In a plug-in switch box, a hand lever turns a 10 mm shaft by 90 degrees to release the box from its trunking; 500 a year. It must not turn while the fuse carrier is closed, and once turned it must keep the carrier from closing. The closed carrier's flat side is 44 mm from the shaft's axis. When parked open, the carrier's edge hangs 16 mm above the shelf that the lever turns over, and the lever must pass beneath it.

A bush flange stands 1 mm above that shelf. The shelf has a curved slot for a 4 mm stop pin at 22 mm radius, and detent holes for an M8 ball plunger at 38 mm radius, both on the side away from the carrier's free end when locked. A 4 mm cross pin ties lever to shaft. Someone forcing the carrier shut presses the turned lever down with 700 N, 44 mm from the axis.

The blocking comes from the outline alone. The lever is cut from a circle of 52 mm radius, with one flat 42 mm from the axis. Locked, the flat stands 2 mm off the closed carrier. After about 4 degrees of turn the rounded corner meets the carrier's side and stops. With the carrier parked, the same end swings beneath it and stays in its way.

I laser cut it from 12 mm aluminium 5052. That thickness gives the plunger a full thread and leaves 4 mm of metal either side of the cross pin, which is drilled in from the edge. Over the bush flange it tops out at 13.3 mm, inside the 16 available.

The arm is 30 mm wide at the shaft. With the shaft bore and the pin hole taken out, 700 N at 44 mm gives 700 x 44 / 460 = 67 MPa, well below this alloy's yield of about 160. Corners are rounded 6 mm for the hand.

CAD program (CadQuery, mm):

```python
"""Interlock lever."""

import math

import cadquery as cq

PLUG_PITCH = 42
FUSE_Y = PLUG_PITCH
CARRIER_HALF = 129
LOCK_Y = -131
LOCK_D = 10
LEVER_T = 12
LEVER_W = 30
STOP_R = 22
DETENT_R = 38
CROSS_PIN = 4

half, flat, reach = LEVER_W / 2, FUSE_Y - CARRIER_HALF - LOCK_Y - 2, 52
end_x = math.sqrt(reach**2 - half**2)
flat_x = math.sqrt(reach**2 - flat**2)

lever = (
    cq.Workplane("XY")
    .moveTo(-end_x, half)
    .threePointArc((-reach, 0), (-end_x, -half))
    .lineTo(end_x, -half)
    .threePointArc((reach, 0), (flat_x, flat))
    .lineTo(14, flat)
    .lineTo(14, half)
    .close()
    .extrude(LEVER_T)
    .edges("|Z")
    .fillet(6)
)

lever = (
    lever.faces(">Z")
    .workplane(origin=(0, 0, 0))
    .hole(LOCK_D + 0.1)
    .pushPoints([(-STOP_R, 0)])
    .hole(CROSS_PIN)
    .pushPoints([(-DETENT_R, 0)])
    .hole(8)
)

cross_pin = (
    cq.Workplane("XZ", origin=(0, 0, LEVER_T / 2))
    .circle(CROSS_PIN / 2)
    .extrude(LEVER_W, both=True)
)

result = lever.cut(cross_pin)
```
